- Stays in a filter fan when its filter is taken out, and must then keep a 12 mm test finger, pushed with 10 N, away from the blades. In use it backs up the filter.
- Datum: the plane of four post ends on the fan side, centred on the fan's axis.
- Posts: 9.2 mm across, on a 170 mm square, bored for ST4.2 screws with heads 8 mm across and 3.5 mm high.
- Filter: soft mat, 284 × 284 × 12 mm; its far face is held 17 mm from the datum, and it should be pinched by about 2 mm.
- Room: 278 mm square.
- It must block as little of the 530 m³/h as it can. Damp, dusty air.
- 20,000 a year.

Pinching a 12 mm mat to 10 mm in a 17 mm space leaves 7 mm for the grid, and that height makes thin bars stiff. I use upright bars 1.8 mm wide with slots of 8.8 × 52.5 mm, so the finger is stopped while most of the area stays open. A 10 N push in the middle of a bar, taken as simply supported, gives 131 N·mm on about 15 mm³, or 9 MPa.

Injection moulding in flame-retardant ABS makes all 130 slots at once, with 1° of draft so that the grid leaves the mould. The cross bars are 2.5 mm wide.

The outline is 277 mm square. At each post there is an eye with a 2 mm floor, sunk 5 mm from the filter's side. The 3.5 mm screw head disappears in it, and the mat lies flat.

The part in CadQuery (millimetres):

```python
"""Mat grid. Z = 0 is the filter's side; the datum, on the post ends, is at Z = GRID_H."""

import cadquery as cq

DRAFT = 1
WALL = 2.5
GRID, GRID_H, GRID_BAR = 275, 7, 1.8
GRID_COLUMNS, GRID_ROWS, EYE_T = 26, 5, 2
FAN_PITCH = 170

# drawn on the top face, narrowing downwards
windows = (
    cq.Workplane("YX", origin=(0, 0, GRID_H))
    .rarray(GRID / GRID_ROWS, GRID / GRID_COLUMNS, GRID_ROWS, GRID_COLUMNS)
    .rect(GRID / GRID_ROWS - WALL, GRID / GRID_COLUMNS - GRID_BAR)
    .extrude(GRID_H, taper=DRAFT)
)

# sunk eyes for its screws
eye = (
    cq.Workplane("XZ")
    .polyline([(0, 0), (6.7, 0), (6.5, GRID_H), (0, GRID_H)])
    .close()
    .revolve(360, (0, 0, 0), (0, 1, 0))
    .val()
)
bore = (
    cq.Workplane("XZ")
    .polyline(
        [
            (0, 0),
            (4.8, 0),
            (4.6, GRID_H - EYE_T),
            (2.25, GRID_H - EYE_T),
            (2.25, GRID_H),
            (0, GRID_H),
        ]
    )
    .close()
    .revolve(360, (0, 0, 0), (0, 1, 0))
    .val()
)

outline = cq.Sketch().rect(GRID + 2, GRID + 2).vertices().fillet(2)
eyes = cq.Workplane("XY").rarray(FAN_PITCH, FAN_PITCH, 2, 2)

grid = (
    cq.Workplane("XY")
    .placeSketch(outline)
    .extrude(GRID_H, taper=DRAFT)
    .cut(windows)
    .union(eyes.eachpoint(lambda loc: eye.moved(loc)))
    .cut(eyes.eachpoint(lambda loc: bore.moved(loc)))
)

result = grid
```
